Two of these a year join the ends of a robot's central spine tube to the cross members that it butts against; both are 25.4 mm square tubes with their top faces level. Taking the cross member's centreline as datum, M5 through-bolts stand on it 16 mm either side of the spine's axis, and on that axis 27 and 52 mm toward the middle of the body. The joint carries the 0.3 kg spine with two cable looms and has to keep the tubes square to each other, indoors.

A butt joint between two thin tubes leaves nothing to screw into from the end, so a flat plate across both top faces makes the connection. Each tube gets two bolts, 32 mm apart on the cross member and 25 mm apart on the spine. Neither tube can then turn about a single screw.

The outline follows the bolts: 52 mm wide over the cross member, tapering to 23.4 mm at the spine end. There is 10 mm of metal from the outer hole centres to the ends of the plate. On the cross member the outer edge stays 1 mm inside the tube's face. Corners are rounded to 4 mm.

I cut it by laser from 3 mm 6061-T6, with 5.5 mm holes. The shape needs no bend and no second operation except tumbling.

CAD program (CadQuery, mm):

```python
"""Spine gusset."""

import cadquery as cq

TUBE = 25.4
HALF = TUBE / 2
GUSSET_T, GUSSET_Y, GUSSET_X = 3, 16, (27, 52)
M5_CLEAR = 5.5
SIGNS = (-1, 1)

w, edge, tip = GUSSET_Y + 10, HALF - 1, GUSSET_X[-1] + 10

result = (
    cq.Workplane("XY")
    .polyline([(edge, -w), (edge, w), (-edge, w), (-tip, edge), (-tip, -edge), (-edge, -w)])
    .close()
    .extrude(GUSSET_T)
    .edges("|Z")
    .fillet(4)
    .faces(">Z")
    .workplane(origin=(0, 0, GUSSET_T))
    .pushPoints([(0, s * GUSSET_Y) for s in SIGNS] + [(-x, 0) for x in GUSSET_X])
    .hole(M5_CLEAR)
)
```
